We need the piece that joins a stool's seat to its post, 8,000 a year. The post is plain, round and 22.2 mm across, and its end must carry the weight. The player frees the seat by hand to turn it or lift it off, and clamps it again by hand.

Datum: the post's axis and the underside of the seat. Four M8 screws go up into the seat at ±78.5 mm in both directions. The post may enter up to 45 mm, and nothing may hang more than 50 mm below the seat within 20 mm of the axis. Behind the post, a backrest arm 35 mm wide slides in to 30 mm from the axis, between 13 and 31 mm below the seat; leave it free.

Seat load is 1,870 N. The backrest adds 128 Nm of tilting at the seat's underside, and up to 29 Nm of twist round the post. Keep it light.

Four arms have to reach the screws while the space straight behind stays open, so the arms run diagonally. Die-cast aluminium A380 gives them 6 mm ribs under a 5 mm top at little weight.

The socket is 48 mm high and bored 22.3 mm, and the post bears on its 5 mm floor. Its lowest 17 mm is cast with a slit and sawn free above, which makes two jaws. An M8 screw through their ears, 21 mm from the axis, closes them round the post. A ledge keeps its square nut from turning. I estimate a grip of 30 Nm at 3 Nm on the screw, just over the 29 Nm asked; to be tested.

The saw cut would end in a sharp corner, so it runs into a 10 mm cross hole. The jaws thicken toward their ears, because the screw bends them there. The front ribs stop above the jaws and leave them free to move. The clamp mustn't be tightened empty.

CAD program (CadQuery, mm):

```python
"""Seat bracket. Hangs from its top face, z = 0. The post bears on the socket's floor; a screw draws the jaws shut."""

import cadquery as cq
from math import cos, radians, sin, tan

DRAFT, CAST_R = 1.5, 1
BOLT_HOLE = 9
BRACKET_R = 111  # holes on the 222 diagonal of spare seat plates
BRACKET_T, BRACKET_H, BRACKET_TIP = 5, 48, 15
RIB_T, RIB_END, RIB_END_H = 6, 101, 15
SOCKET_D, SOCKET_BORE = 31, 22.3
JAW_H, JAW_SLIT, CROSS_SLIT = 17, 5, 1.5  # the socket's mouth is cast with a slit, and sawn free as two jaws
SAW_D, SAW_TO = 100, 5
RELIEF_D, RELIEF_X, RELIEF_Z = 10, 2, JAW_H + 4 - BRACKET_H  # the saw cut ends in a cross hole, which rounds the jaws' roots
BOSS_X, BOSS_W, CLAMP_X = 31.5, 28, 21  # the jaws' ears, and the screw through them
JAW_FLANK, JAW_ROOT_R = 8, 30  # each jaw thickens toward its ear: the flank's angle, and its blend
JAW_EAR_T, JAW_EAR_R, JAW_LIP_X = 8.5, 4, 14.5  # the slit widens between the ears, outside the lips that bear on the post
JAW_CORE_D, JAW_CORE_DEEP, JAW_CORE_X, JAW_CORE_PITCH = 4, 12, 12.5, 19  # a cored hole in the middle of each thick root
LEDGE_T = 3
LEDGE_H = 4
CLAMP_Z = JAW_H / 2 - BRACKET_H
BRACKET_HOLES = [(BRACKET_R * cos(radians(a)), BRACKET_R * sin(radians(a))) for a in range(45, 360, 90)]


def turned(points):
    """A round body from its half section (radius, z)."""
    return cq.Workplane("XZ").polyline(points).close().revolve()


def bracket_rib(deep):
    return (
        cq.Workplane("XY")
        .center(BRACKET_R / 2, 0)
        .rect(BRACKET_R, RIB_T)
        .extrude(-BRACKET_H, taper=DRAFT)
        .intersect(turned([(0, 0), (RIB_END, 0), (RIB_END - 1, -RIB_END_H), (SOCKET_D / 2, -deep), (0, -deep)]))
    )


def socket_outline(z):
    """The socket's outline at z: a flank runs from the ring to each ear, and a ledge on one ear keeps the square nut from turning."""
    lean = (z + BRACKET_H) * tan(radians(DRAFT))  # the draft widens the socket upward from its mouth
    flank = radians(JAW_FLANK)
    ring, side, end = SOCKET_D / 2 + lean, BOSS_W / 2 + lean, -BOSS_X - lean
    start_x, start_y = -ring * sin(flank), ring * cos(flank)
    root_x = start_x - (start_y - side) / tan(flank)
    blend = (JAW_ROOT_R - lean) * tan(flank / 2)
    blend_x, blend_y = root_x + blend * cos(flank), side + blend * sin(flank)
    ledge_x, ledge_y = LEDGE_T - BOSS_X + lean, side + LEDGE_H
    corner = 2 * CAST_R + lean
    return (
        cq.Workplane("XY", origin=(0, 0, z))
        .moveTo(start_x, start_y)
        .lineTo(blend_x, blend_y)
        .tangentArcPoint((root_x - blend, side), relative=False)
        .lineTo(ledge_x, side)
        .lineTo(ledge_x, ledge_y)
        .lineTo(end + corner, ledge_y)
        .tangentArcPoint((end, ledge_y - corner), relative=False)
        .lineTo(end, corner - side)
        .tangentArcPoint((end + corner, -side), relative=False)
        .lineTo(root_x - blend, -side)
        .tangentArcPoint((blend_x, -blend_y), relative=False)
        .lineTo(start_x, -start_y)
        .threePointArc((ring, 0), (start_x, start_y))
        .close()
        .val()
    )


def star_outline():
    """Four arms with round tips, which narrow outward and meet in blended corners."""
    valley = 19 / (1 + (19 - BRACKET_TIP) / BRACKET_R)
    outline = cq.Workplane("XY").moveTo(valley * 2 ** 0.5, 0)
    for x, y in BRACKET_HOLES:
        c, s = x / BRACKET_R, y / BRACKET_R

        def at(along, across):
            return along * c - across * s, along * s + across * c

        outline = (
            outline.lineTo(*at(BRACKET_R, -BRACKET_TIP))
            .threePointArc(at(BRACKET_R + BRACKET_TIP, 0), at(BRACKET_R, BRACKET_TIP))
            .lineTo(*at(valley, valley))
        )
    near = BRACKET_R / 2
    return (
        cq.Sketch()
        .face(outline.close().val())
        .vertices(cq.selectors.BoxSelector((-near, -near, -1), (near, near, 1)))
        .fillet(25)
        .reset()
    )


machined = True

lean, slit_z = BRACKET_H * tan(radians(DRAFT)), JAW_H - BRACKET_H

bracket = cq.Workplane(obj=cq.Solid.makeLoft([socket_outline(-BRACKET_H), socket_outline(0)], True))
bracket = bracket.edges(
    cq.selectors.NearestToPointSelector((LEDGE_T - BOSS_X, BOSS_W / 2, -BRACKET_H / 2))
).fillet(CAST_R)

for start, deep in ((-45, BRACKET_H - 2), (135, -slit_z - CROSS_SLIT - 0.5)):  # the front ribs end above the jaws
    for angle in (start, start + 90):
        bracket = bracket.union(bracket_rib(deep).rotate((0, 0, 0), (0, 0, 1), angle))
# leaves no knife edge in the die, between front ribs and boss
bracket = bracket.edges(cq.selectors.BoxSelector((-21, -17, -17), (-16, 17, -11))).chamfer(RIB_T / 2)

bracket = bracket.union(cq.Workplane("XY").placeSketch(star_outline()).extrude(-BRACKET_T, taper=2 * DRAFT))
underside = bracket.faces("|Z").faces(">Z[-2]").val()
bracket = bracket.newObject([e for w in underside.innerWires() for e in w.Edges()]).fillet(CAST_R)

pocket = (  # cores out the boss above the jaws
    cq.Sketch()
    .push([(-(BOSS_X - 3) / 2, 0)])
    .rect(BOSS_X - 3, BOSS_W - 6)
    .reset()
    .circle(SOCKET_D / 2, mode="s")
    .reset()
    .vertices()
    .fillet(1.5)
    .reset()
)
bracket = bracket.cut(cq.Workplane("XY").placeSketch(pocket).extrude(slit_z + CROSS_SLIT + 2, taper=DRAFT))

slit = (
    cq.Workplane("XY", origin=(-BOSS_X, 0, slit_z + CROSS_SLIT / 2))
    .rect(2 * BOSS_X - SOCKET_D / 2, JAW_SLIT)
    .extrude(-JAW_H - CROSS_SLIT, taper=-DRAFT)
)
ears = (  # cores out the ears from inside
    cq.Workplane("XY", origin=(-BOSS_X, 0, slit_z + CROSS_SLIT / 2))
    .placeSketch(
        cq.Sketch().rect(2 * (BOSS_X - JAW_LIP_X), BOSS_W - 2 * JAW_EAR_T).vertices().fillet(JAW_EAR_R).reset()
    )
    .extrude(-JAW_H - CROSS_SLIT, taper=-DRAFT)
)
bracket = bracket.cut(slit).cut(ears)

for y in (-JAW_CORE_PITCH / 2, JAW_CORE_PITCH / 2):
    core = cq.Solid.makeCone(JAW_CORE_D / 2, JAW_CORE_D / 2 - 0.6, JAW_CORE_DEEP)
    bracket = bracket.cut(cq.Workplane(obj=core).translate((-JAW_CORE_X, y, -BRACKET_H)))
for x, y in BRACKET_HOLES:
    core = cq.Solid.makeCone(BOLT_HOLE / 2 - 0.3, BOLT_HOLE / 2 - 0.7, BRACKET_T)
    bracket = bracket.cut(cq.Workplane(obj=core).translate((x, y, -BRACKET_T)))

if machined:
    bracket = (
        bracket.cut(cq.Workplane("XY", origin=(0, 0, -BRACKET_T)).circle(SOCKET_BORE / 2).extrude(-BRACKET_H))
        .cut(cq.Workplane("XY").pushPoints(BRACKET_HOLES).circle(BOLT_HOLE / 2).extrude(BRACKET_H, both=True))
        .cut(cq.Workplane("XZ", origin=(-CLAMP_X, 0, CLAMP_Z)).circle(BOLT_HOLE / 2).extrude(BOSS_W, both=True))
        .cut(cq.Workplane("XY", origin=(SAW_TO - SAW_D / 2, 0, slit_z)).circle(SAW_D / 2).extrude(CROSS_SLIT))
        .cut(cq.Workplane("XZ", origin=(RELIEF_X, 0, RELIEF_Z)).circle(RELIEF_D / 2).extrude(SOCKET_D, both=True))
    )
else:
    core = cq.Solid.makeCone(SOCKET_BORE / 2 - 0.3, SOCKET_BORE / 2 - 0.3 - lean, BRACKET_H - BRACKET_T)
    bracket = bracket.cut(cq.Workplane(obj=core).translate((0, 0, -BRACKET_H - 0.5)))

result = bracket
```
